A quadcopter's motor needs a flat seat on top of its arm. Take the rotor axis as the datum, with x pointing outwards along the arm.

The arm is a spruce stick 12.7 mm wide, ending at x = +18.5 mm, and the seat should finish flush with it. Two 3.9 mm pins stand 2.3 mm out of the stick's top at x = -9 and +9 mm. They locate the seat and must stay below the motor's face. A cable tie crosses the arm inboard, so nothing may pass x = -18.7 mm.

The motor comes on a cross mount with four M3 holes on a 33 mm circle. Its owner drills the holes to suit and may turn the mount to any angle. It pulls upwards with 5 N and shakes. Expect damp grass and the odd crash. We use 200 seats a year.

With the mount's holes in line with the arm, two would fall on the stick, only about 2 mm from the ends of any pad that fits here. Turned 45 degrees, they fall 11.7 mm each way. That is clear of the 12.7 mm stick, so nuts fit beside it. A 37 mm square then leaves 6.8 mm from hole centre to edge, ends flush with the arm and stops 0.2 mm short of the tie's limit.

I rout it from 3 mm plywood, which covers the 2.3 mm pins with 0.7 mm to spare. It is glued along the stick with waterproof wood glue, because indoor glue softens in damp grass. The joint has over 400 mm² after the pin holes, so 5 N pulls on it with about 0.01 MPa.

The two pin holes are 4 mm, with 0.3 mm lead-ins on the glued face only, because the pad drops over the pins from that side. The motor holes are left to the owner.

The part in OpenSCAD (millimetres):

```openscad
// Motor pad. The face z = 0, with the lead-ins, goes over the dowels onto the stick; the other face takes the motor.

$fn = 96;

PLY = 3; // all flat pieces come from one sheet of pale plywood
LEAD_IN = 0.3; // chamfer on the dowels' ends, and where a screw or dowel enters
DOWEL_HOLE = 4; // pairs of dowels locate the glued faces, which carry the load
PAD = 37; // takes the cross mount of a 28 mm outrunner
PAD_DOWEL_PITCH = 18;
PAD_DOWEL_SPOTS = [for (side = [-1, 1]) [side * PAD_DOWEL_PITCH / 2, 0]];

eps = 0.01;

// A hole up through the sheet, with a lead-in at the face z = 0, where the dowel enters.
module dowel_hole() {
    r = DOWEL_HOLE / 2;
    translate([0, 0, -eps])
        cylinder(h = PLY + 2 * eps, r = r);
    translate([0, 0, -eps])
        cylinder(h = LEAD_IN + eps, r1 = r + LEAD_IN + eps, r2 = r);
}

difference() {
    translate([-PAD / 2, -PAD / 2, 0])
        cube([PAD, PAD, PLY]);
    for (spot = PAD_DOWEL_SPOTS) // over the stick
        translate(spot)
            dowel_hole();
}
```
